Design the long wall of a soft basket that holds about twelve volleyballs, 35 N in all, on the side away from its support. It hangs from a welded, closed hoop of 14 mm rod, 790 mm long between rod centres, with corner bends of 60 mm radius. The basket's floor seam is 460 mm below the rod's centre. The end walls come round the lower corners with a 45 mm radius and lap 12 mm over this wall's outside; between those corners the wall is 684 mm long. The floor turns up 12 mm inside it. Balls drop in all day, indoors, and hands brush the rim. 200 of these are needed a year.

The hoop is closed, so nothing can be threaded on. The wall is cut flat from 1 mm coated polyester, folded over the rod and sewn down on the outside with a 14 mm hem. The ball side stays smooth, and the rod is covered where hands reach in.

The sleeve is formed to a radius of 7.2 mm, which gives the rod 0.2 mm all round. It is 670 mm long, exactly the hoop's straight run, because flat cloth would pucker round the bends.

From 92 mm below the rod the wall widens to 684 mm, where the end walls' laps are sewn on. Above that the corners stay open. The load is small: 35 N spread over the basket's walls hardly strains the cloth, so wear and stitching decide its life.

CAD program (FreeCAD, mm):

```python
"""Bag outer panel."""

import math
import FreeCAD as App
import Part
from FreeCAD import Vector


def tan(angle):
    return math.tan(math.radians(angle))


def polar(radius, angle):
    return radius * math.cos(math.radians(angle)), radius * math.sin(math.radians(angle))


HOOP, HOOP_R, HOOP_D = (440, 790), 60, 14
CLOTH, SLEEVE_R, SLEEVE_SLANT, HEM = 1, HOOP_D / 2 + 0.2, 20, 14
BAG_DEPTH = 460
BAG_WINDOW = 92
BAG_R = 45
BAG = [side - 2 * (SLEEVE_R + CLOTH) for side in HOOP]  # inside the walls


def sleeve_section(foot):
    """A bag wall that rises from z = foot, goes over the hoop at the origin and is sewn down on its outside (+y)."""
    r, turn = SLEEVE_R + CLOTH / 2, 4
    lap = -r + CLOTH
    x0, z0 = polar(r, -SLEEVE_SLANT)
    x1 = lap + turn - polar(turn, SLEEVE_SLANT)[0]
    z1 = z0 - (x0 - x1) / tan(SLEEVE_SLANT)
    z2 = z1 - polar(turn, SLEEVE_SLANT)[1]
    half, lap = CLOTH / 2, lap + 0.05
    sides = []
    ends = []
    for s in (half, -half):
        start = Vector(0, -r - s, foot)
        side = Vector(0, -r - s, 0)
        top = Vector(0, 0, r + s)
        over = Vector(0, *polar(r + s, -SLEEVE_SLANT))
        down = Vector(0, x1 + 0.05 + polar(s, -SLEEVE_SLANT)[0], z1 + polar(s, -SLEEVE_SLANT)[1] + 0.05 / tan(SLEEVE_SLANT))
        flat = Vector(0, lap + s, z2 + 0.05 / tan(SLEEVE_SLANT))
        bend = Vector(0, lap + turn, flat.z) + Vector(0, *polar(turn - s, 180 - SLEEVE_SLANT / 2))
        end = flat - Vector(0, 0, HEM)
        sides.append([
            Part.LineSegment(start, side).toShape(),
            Part.Arc(side, top, over).toShape(),
            Part.LineSegment(over, down).toShape(),
            Part.Arc(down, bend, flat).toShape(),
            Part.LineSegment(flat, end).toShape(),
        ])
        ends.append((start, end))
    foot_edge, hem_edge = [Part.LineSegment(a, b).toShape() for a, b in zip(*ends)]
    outer, inner = sides
    return Part.Face(Part.Wire(outer + [hem_edge] + inner[::-1] + [foot_edge]))


width = BAG[1] - 2 * BAG_R
panel = Part.makeBox(width, CLOTH, BAG_DEPTH - BAG_WINDOW, Vector(-width / 2, -SLEEVE_R - CLOTH, -BAG_DEPTH))

length = HOOP[1] - 2 * HOOP_R
sleeve = sleeve_section(-BAG_WINDOW).extrude(Vector(length, 0, 0))
sleeve.translate(Vector(-length / 2, 0, 0))

result = panel.fuse(sleeve).removeSplitter()
Part.show(result)
```
